A compound gear in the wheel drive of a toy robot's foot. Datum: its own fixed 2.0 mm steel shaft and the gear case's floor. Sizes in mm.

- Turns at 500 rpm, both ways. It takes its drive from a 10-tooth pinion 12.5 away, 2.7 to 6.35 above the floor.
- Drives a 40-tooth gear 12.5 away on the other side, 0.5 to 3.1 above the floor. That gear's 4.2 dia hub runs the full height.
- Each mesh reduces 4:1, module 0.5, 20° pressure angle. The neighbours' profile shifts are +0.45 on the pinion and -0.45 on the gear.
- Cover: 6.5 above the floor. Side wall: 10.7 from the shaft.
- Peak torque on the driven gear: 54 mN m.
- Greased once, never serviced; it should run quietly.
- 200,000 a year.

The ratios and centres fix the teeth at 40 in and 10 out. What is left is the stacking, the bore and the material.

Acetal runs quietly on steel with one greasing, and at this number both toothed rims come out of one mould. The 10-tooth rim sits low and is 3.35 mm long, which lifts the large rim to 3.5 mm above the floor, 0.4 mm over the driven gear's teeth. The large rim is 2.2 mm wide. A 4 mm hub above it brings the length to 6.2 mm and leaves 0.3 mm of end play.

Ten teeth would be undercut without a shift of about 0.41, so they have +0.45. The large rim has -0.45, which keeps its tip radius at 10.3 mm, just clear of the neighbour's hub.

Tooth force is 54 / 10 = 5.4 N. Over 2.6 mm of contact, with a form factor of 0.3, the root sees about 14 MPa. The bore is 2.1 mm, with lead-ins at both ends.

The part in CadQuery (millimetres):

```python
"""The compound gear, along z on its shaft; the gear case's floor is at z = 6.4."""

import math
import cadquery as cq

MODULE = 0.5
STAGES = [(8, 32), (10, 40), (10, 40)]  # 64:1
SHIFT, BACKLASH = 0.45, 0.1
SHAFT = 2
CASE_FLOOR = 6.4
CASE_RIM = 12.9
SECOND_PLANE = 9.9
GEAR_WIDE = 2.2


def sin(angle):
    return math.sin(math.radians(angle))


def cos(angle):
    return math.cos(math.radians(angle))


def tan(angle):
    return math.tan(math.radians(angle))


def polar(radius, angle):
    return radius * cos(angle), radius * sin(angle)


def tip_radius(teeth):
    return MODULE * (teeth / 2 + (0.7 + SHIFT if teeth < 17 else 1 - SHIFT))


def teeth_between(teeth, start, end):
    """A profile-shifted involute gear with a tooth on +x."""
    shift, pitch = SHIFT if teeth < 17 else -SHIFT, MODULE * teeth / 2
    base, foot, tip = pitch * cos(20), pitch - MODULE * (1.2 - shift), tip_radius(teeth)

    def half_tooth(radius):
        pressure = math.acos(min(base / radius, 1))
        return math.degrees((MODULE * (math.pi / 2 + 2 * shift * tan(20)) - BACKLASH / 2) / (2 * pitch) + tan(20) - math.radians(20) - math.tan(pressure) + pressure)

    radii = [base, (2 * base + tip) / 3, tip]
    root = half_tooth(base)
    profile = cq.Workplane("XY", origin=(0, 0, start)).moveTo(*polar(foot, -root))
    for k in range(teeth):
        turn = 360 * k / teeth
        rise, fall = ([polar(r, turn + sign * half_tooth(r)) for r in radii] for sign in (-1, 1))
        profile = (
            profile.lineTo(*rise[0])
            .threePointArc(rise[1], rise[2])
            .lineTo(*fall[2])
            .threePointArc(fall[1], fall[0])
            .lineTo(*polar(foot, turn + root))
        )
        if k < teeth - 1:
            profile = profile.lineTo(*polar(foot, turn + 360 / teeth - root))
    return profile.close().extrude(end - start)


def bore_through(diameter, start, end, lead=0.2):
    """A bore along z with a lead-in at each end."""
    radius = diameter / 2
    return (
        cq.Workplane("XZ")
        .polyline([
            (0, start),
            (radius + lead, start),
            (radius, start + lead),
            (radius, end - lead),
            (radius + lead, end),
            (0, end),
        ])
        .close()
        .revolve(360, (0, 0), (0, 1))
    )


GEAR_FROM = CASE_FLOOR + 0.15
GEAR_TO = CASE_RIM - 0.15

post = (
    cq.Workplane("XY", origin=(0, 0, SECOND_PLANE + GEAR_WIDE))
    .circle(4 / 2)
    .extrude(GEAR_TO - SECOND_PLANE - GEAR_WIDE)
)

result = (
    teeth_between(STAGES[2][0], GEAR_FROM, SECOND_PLANE)
    .union(teeth_between(STAGES[1][1], SECOND_PLANE, SECOND_PLANE + GEAR_WIDE))
    .union(post)
    .cut(bore_through(SHAFT + 0.1, GEAR_FROM, GEAR_TO))
)
```
